- Job: keep rain and wheel spray off the filter of a ventilation fan at the tail of an outdoor robot, while air still passes.
- The fan is 60 x 60 mm and 27 deep, and stands upright on a 3 mm steel plate. It may blow either way.
- Datum: the fan's centre on its outer face, seen from behind. Two M4 x 40 screws at (25, 25) and (-25, -25) hold hood and fan together; they end in nuts 3.5 mm high on the plate's far side.
- Free depth behind the fan: 45 mm.
- Spray comes from behind and from the sides; little comes straight up.
- -10 to 45 °C.
- 100 a year, two per robot.

Spray comes from every side but below, so the hood is a box that opens only downward. It is 64 mm square, to cover the 60 mm fan, and 28 deep, with 3 mm walls. A 54 mm hole in the wall against the fan lets the air through.

A box with an inner wall and screw posts would need a split mould. At 100 a year I sinter it in PA12, and the open underside lets the powder out.

The screws fix the seat's height. With the head 5 mm from the fan, a 40 mm screw passes 5 + 27 + 3 and has 5 mm left for the 3.5 mm nut. So each 13 mm post is counterbored 8.5 mm wide down to that level.

One post stands near the outlet. Beside it about 22 x 47 = 1,030 mm² stay open, less than half of the fan's hole, so the airflow has to be measured.

CAD program (OpenSCAD, mm):

```openscad
// Fan hood. Open only downward, so that no spray meets the filter; z = 0 on the fan, y up.

$fn = 96;

PRINT_WALL = 3;
CLEAR_M4 = 4.5;  // ISO 273 medium
FAN_HOLES = 50;
FAN_HOOD = [64, 28];
FAN_HOOD_SEAT = 5;

eps = 0.01;

// The box between these planes.
module room(x0, x1, y0, y1, z0, z1) {
    translate([x0, y0, z0])
        cube([x1 - x0, y1 - y0, z1 - z0]);
}

side = FAN_HOOD[0];
depth = FAN_HOOD[1];
half = side / 2 - PRINT_WALL;
screws = [for (k = [1, -1]) [k * FAN_HOLES / 2, k * FAN_HOLES / 2]];

module shell() {
    difference() {
        linear_extrude(depth)
            offset(r = 5)
                square(side - 2 * 5, center = true);
        room(-half, half, -side, half, PRINT_WALL, depth - PRINT_WALL);
        translate([0, 0, -eps])
            cylinder(d = 54, h = PRINT_WALL + 2 * eps);
    }
}

difference() {
    union() {
        shell();
        for (p = screws)
            translate(p)
                cylinder(r = 6.5, h = depth);
    }
    for (p = screws)
        translate(p) {
            translate([0, 0, -eps])
                cylinder(d = CLEAR_M4, h = depth + 2 * eps);
            translate([0, 0, FAN_HOOD_SEAT])
                cylinder(r = 4.25, h = depth - FAN_HOOD_SEAT + eps);
        }
}
```
